Eight core halves drive the plasma in one source, so we need 3,200 a year. Two halves meet at z = 0 to form a closed frame round a water-cooled metal leg, and two frames lie side by side along the leg (y). Measure from the leg's axis.

- The leg fills x ±20, z ±30.
- A coil with its former wraps both frames' limbs on the -x side and builds out 3.5 mm, or 4.1 mm at the y ends. It must stay 3 mm from the leg, and from metal walls at y ±33.
- Heat-conducting silicone, 2.25 mm thick, fills the space to the leg on the other three sides.
- A neighbouring stack mirrors this one about x 38.5, with 0.5 mm of laminate between the two.
- A sponge pad, 36 x 50 mm, presses on each end of the stack and shuts the joint.

The coil has three turns and sees a 280 V square wave at 400 kHz. Keep the peak flux below 0.1 T.

At 400 kHz the core must be ferrite. I choose a MnZn power grade for 300 to 700 kHz, pressed, fired and then ground on the two mating faces, because any gap there raises the magnetising current.

The limbs are 16 mm thick and each half is 25 mm deep, so a stack of two has 800 mm². The flux is 280 / (4 x 400,000 x 3 x 0.0008) = 0.073 T. Limbs of 11 mm would give 0.106 T, over the limit. At 16 mm the limb ends at x 38.25, which leaves just half of the laminate's thickness. The stack's 50 mm depth keeps the coil 3.9 mm from the walls at y ±33.

The window is 49.25 mm wide and each half is 32.25 mm deep inside. That gives 7 mm on the coil's side, for 3.5 mm of winding and 3.5 mm of clearance, and 2.25 mm elsewhere for silicone.

Corners are R2 inside and R8 outside.

The model, in build123d:

```python
"""One U-core half at its ground size. For the blank, set stock to what is left on the mating faces for grinding.
It is drawn about y = 0; in the stack of two its middle lies at y 12.5 or -12.5."""

from build123d import *

WAIST_X = 20
WAIST_Z = 30
LIMB, CORE_T, CORE_LEFT, CORE_R_IN, CORE_R_OUT = 16, 25, -27, 2, 8  # power ferrite for 300 to 700 kHz, grade 3F36 or N49
POTTING_T = 2.25
CORE_RIGHT, CORE_IN = WAIST_X + POTTING_T, WAIST_Z + POTTING_T
CORE_WINDOW, CORE_AT = (CORE_RIGHT - CORE_LEFT, 2 * CORE_IN), ((CORE_LEFT + CORE_RIGHT) / 2, 0)
stock = 0

with BuildPart() as p:
    with BuildSketch(Plane.XZ), Locations(CORE_AT):
        RectangleRounded(*[size + 2 * LIMB for size in CORE_WINDOW], CORE_R_OUT)
        RectangleRounded(*CORE_WINDOW, CORE_R_IN, mode=Mode.SUBTRACT)
    extrude(amount=CORE_T / 2, both=True)
    split(bisect_by=Plane.XY.offset(-stock))

result = p.part
```
